A prosthetic knee's front link turns on two 10 mm axles, and this part closes the far end of each and keeps the axle from sliding out of the link. The axle's end stands 0.1 mm proud of the link's cheek, whose bore is 10 mm. It has an M6 x 1 thread that starts 2.5 mm inside and runs to 11.3 mm. The part must seat on the axle, not on the cheek, and come out again with a hexagon key for service. It lies under trouser cloth and gets sweat and rain. With two in each knee, the yearly need is 1,000.

The load is only what tries to push the axle out sideways, so the head matters more than the thread. At 13 mm it overlaps the 10 mm bore by 1.5 mm all round. Its flat underside lands on the axle's end and stays 0.1 mm off the cheek.

The shank is 10 mm long. It clears the bottom of the thread and engages nearly 7 mm of it, more than its own diameter. To keep cloth from catching, the head is 2.5 mm high with a broad chamfer, 1.7 by 1.2 mm. A 4 mm hexagon socket, 2 mm deep, fits in that height, but its pilot hole does not: with its point it is 3.15 mm deep and ends 0.65 mm inside the shank. About 0.85 mm of steel is left between the socket's corners and the corner under the head.

I turn it from 420 stainless, broach the socket, then harden it to 35 HRC so that the shallow socket stands repeated use. Passivating finishes it against sweat.

The model, in CadQuery:

```python
"""Axle screw."""

import math
import cadquery as cq

HEAD_DIA, HEAD_T, HEAD_CHAMFER, HEX, HEX_DEPTH = 13, 2.5, (1.7, 1.2), 4, 2
AXLE_SCREW = 6
AXLE_SCREW_L = 10


def point_of(d, angle=118):
    """Height of a drill's point."""
    return d / 2 / math.tan(math.radians(angle / 2))


def drilled(d, depth, angle=118):
    """What a drill takes out, from z = 0 down."""
    return (
        cq.Workplane("XZ")
        .polyline([(0, 0), (0, -depth - point_of(d, angle)), (d / 2, -depth), (d / 2, 0)])
        .close()
        .revolve(360, (0, 0), (0, 1))
    )


def socket_pilot(flats, depth):
    """Size and depth of the hole that a hexagon socket is broached from."""
    return flats + 0.1, depth + 0.4


def hex_socket(flats, depth):
    """A broached socket with its pilot hole, from z = 0 down."""
    return (
        cq.Workplane("XY")
        .polygon(6, flats / math.cos(math.radians(30)))
        .extrude(-depth)
        .union(drilled(*socket_pilot(flats, depth), 140))
    )


AXLE_HEAD = [(HEAD_DIA / 2, 0), (HEAD_DIA / 2, HEAD_T - HEAD_CHAMFER[1]), (HEAD_DIA / 2 - HEAD_CHAMFER[0], HEAD_T)]

AXLE_CAP = [(AXLE_SCREW / 2 - 0.7, -AXLE_SCREW_L), (AXLE_SCREW / 2, 0.7 - AXLE_SCREW_L), (AXLE_SCREW / 2, 0), *AXLE_HEAD]

screw = (
    cq.Workplane("XZ")
    .polyline([(0, -AXLE_SCREW_L), *AXLE_CAP, (0, HEAD_T)])
    .close()
    .revolve(360, (0, 0), (0, 1))
    .cut(hex_socket(HEX, HEX_DEPTH).translate((0, 0, HEAD_T)))
)

result = screw
```
